This pin passes the trigger's push to the air valve of a spray gun. Measure everything forward from the valve's seat.

At the rear, an acetal poppet is pressed on; its blind 2.92 mm hole ends 4 mm behind the seat. A brass guide of 3.1 mm bore runs from 11 to 21 mm, and a PTFE seal of 3 mm bore from 21 to 30.5 mm. The gun's face is at 31 mm. At rest the trigger's hardened steel web must touch the pin's front end 48.3 mm from the seat.

The pin moves back 7.9 mm while the web turns from 8° one way to 3° the other, rubbing across the end. A hard pull puts 178 N on it. Air is at 6 bar, sometimes damp, and overspray settles on the exposed end. One per gun, 50,000 guns.

Rubbing on hardened steel, a sliding seal and damp air together point to a hardened stainless steel. I choose 420, cut from drawn wire, hardened to about 50 HRC and then ground centreless, so that the seal runs on a smooth, round surface.

The pin is a 3 mm cylinder, plain but for a light knurl under the poppet, which suits the seal, the guide and the poppet's 0.08 mm press fit. Its length is 48.3 + 4 = 52.3 mm, so the trigger's push goes straight into the floor of the poppet's hole and not through the fit. The front end is a near-full hemisphere: as the web tilts through 11°, it always meets a round surface and never an edge. The rear end has a 0.3 mm chamfer to enter the poppet. At 178 N the section carries 178 / 7.1 = 25 MPa in compression.

The model, in OpenSCAD:

```openscad
/*
Air stem. z = 0 is its front end, and z rises toward the poppet; the valve's seat is at z = 48.29.

The constants and web_x, which give its length, use the gun's stations: x behind the trigger's pivot, z above the paint needle.
*/

$fn = 96;

PIVOT_Z = 25;
VALVE_Z = -16;
STEM_D = 3;
STEM_END = 42.5;
STEM_EDGE = 0.3;
SHEET = 1.5;
EAR_R = 5.5;
TRIGGER_LEAN = 8;

// Where the inside of the trigger's web, or a plane off behind it, crosses height z.
function web_x(z, pulled, off = 0) =
    let (lean = TRIGGER_LEAN - pulled)
    (SHEET + off - EAR_R - (PIVOT_Z - z) * sin(lean)) / cos(lean);

STEM_X = round(100 * (web_x(VALVE_Z, 0, STEM_D / 2) - STEM_D / 2)) / 100;
STEM_L = STEM_END - STEM_X;
NOSE_R = STEM_D / 2 - 0.01;

// the knurl that holds the poppet is not drawn
module stem() {
    rotate_extrude()
        polygon(concat(
            [[0, 0]],
            [for (a = [-90 : 360 / $fn : 0])
                [STEM_D / 2 - NOSE_R + NOSE_R * cos(a), NOSE_R + NOSE_R * sin(a)]],
            [
                [STEM_D / 2, STEM_L - STEM_EDGE],
                [STEM_D / 2 - STEM_EDGE, STEM_L],
                [0, STEM_L]
            ]
        ));
}

stem();
```
